Supply current enters each coil of our choke through this part. It links a cable lug to the start of the winding at 72 A continuous, 80 A at most; 30,000 a year.

Measure from the coil's axis and mid-height. The lug's M8 bolt stands 52.5 mm out, with a 16 mm washer, on a level face 37.2 mm below mid-height. The wire, 7 x 4 mm, crosses the front horizontally with its inner face 20.95 mm out and its lower edge 34.7 mm below mid-height.

Behind the wire, the plastic former has an upright pocket, 21 mm wide, with its floor 18.2 mm out. The turns close it at 21.2 mm, and 0.25 mm of tape must fit on each side. A seat supports the part from below out to 30 mm from the axis.

A hand may push down on the bolt with 100 N, and the cable may pull outwards with 135 N. The joint to the wire must not carry those loads alone.

I bend an L from half-hard copper strip, 20 x 2.5 mm. The tab carries the lug; the leg stands in the pocket, where the tape and 2.5 mm of copper fill the 3 mm available.

The leg is 55 mm long, so about seven turns of the inner layer press on it. A push or pull then goes into the coil and the former, and the ultrasonic weld to the wire is spared.

The push acts 22.5 mm beyond the seat: 100 x 22.5 / 20.8 mm³ = 108 MPa, against a yield of about 180 MPa. Soft copper would bend.

The 9 mm hole clears an M8 bolt and leaves 5.5 mm of metal on each side. That narrowest section, 27.5 mm², carries 80 A at 2.9 A/mm². The inside bend radius is 2.5 mm, one thickness. The part is pierced, blanked and bent in a press, and its free corners are rounded to 1.5 mm to spare the tape and fingers.

CAD program (OpenSCAD, mm):

```openscad
// Terminal.

$fn = 96;

TAB_W = 20;
TAB_T = 2.5;
TAB_R = 1.5;
TAB_BEND = 2.5;
TAB_REACH = 63;
HOLE_X = 52.5;
HOLE_D = 9;  // clearance hole for M8
LEG_L = 55;  // the lower terminal's leg
TAPE_T = 0.25;
ROOT_T = 1;
COIL_H = 81.4;
TUBE_R = 8;
POCKET_X = 18.2;
WIRE_T = 4;
ENAMEL = 0.08;
INNER_R = TUBE_R + ENAMEL + WIRE_T / 2;
BARE = TAPE_T + ENAMEL;  // each stripped end lies so much nearer to its leg than the turns do
FRONT_C = POCKET_X + TAB_T + 2 * TAPE_T - TUBE_R;
START_X = FRONT_C + INNER_R - BARE;
TAB_Z = COIL_H / 2 - ROOT_T - TAB_T / 2;
LOWER_X = START_X - (WIRE_T + TAB_T) / 2;

outer_r = TAB_BEND + TAB_T;
outer_x = -LOWER_X + TAB_T / 2;
inner_x = -LOWER_X - TAB_T / 2;
bottom_z = -TAB_Z - TAB_T / 2;
top_z = -TAB_Z + TAB_T / 2;
end_z = LEG_L - TAB_Z;

eps = 0.01;

function arc(c, r, from, to, n = $fn / 4) =
    [for (i = [0:n]) let (a = from + (to - from) * i / n) c + r * [cos(a), sin(a)]];

module profile() {
    bend_c = [outer_x - outer_r, bottom_z + outer_r];
    polygon(concat(
        [[-TAB_REACH, bottom_z]],
        arc(bend_c, outer_r, -90, 0),
        [[outer_x, end_z], [inner_x, end_z]],
        arc(bend_c, TAB_BEND, 0, -90),
        [[-TAB_REACH, top_z]]
    ));
}

// what rounding takes off a corner at the origin
module corner() {
    linear_extrude(TAB_T + 2 * eps)
        difference() {
            translate([-eps, -eps]) square(TAB_R + eps);
            translate([TAB_R, TAB_R]) circle(TAB_R);
        }
}

module bar() {
    difference() {
        rotate([90, 0, 0])
            linear_extrude(TAB_W, center = true)
                profile();

        for (side = [0, 1])
            mirror([0, side, 0]) {
                // end of the tab
                translate([-TAB_REACH, -TAB_W / 2, bottom_z - eps])
                    corner();
                // end of the leg
                translate([inner_x - eps, -TAB_W / 2, end_z])
                    rotate([0, 90, 0])
                        corner();
            }

        translate([-HOLE_X, 0, bottom_z - eps])
            cylinder(d = HOLE_D, h = TAB_T + 2 * eps);
    }
}

bar();
```
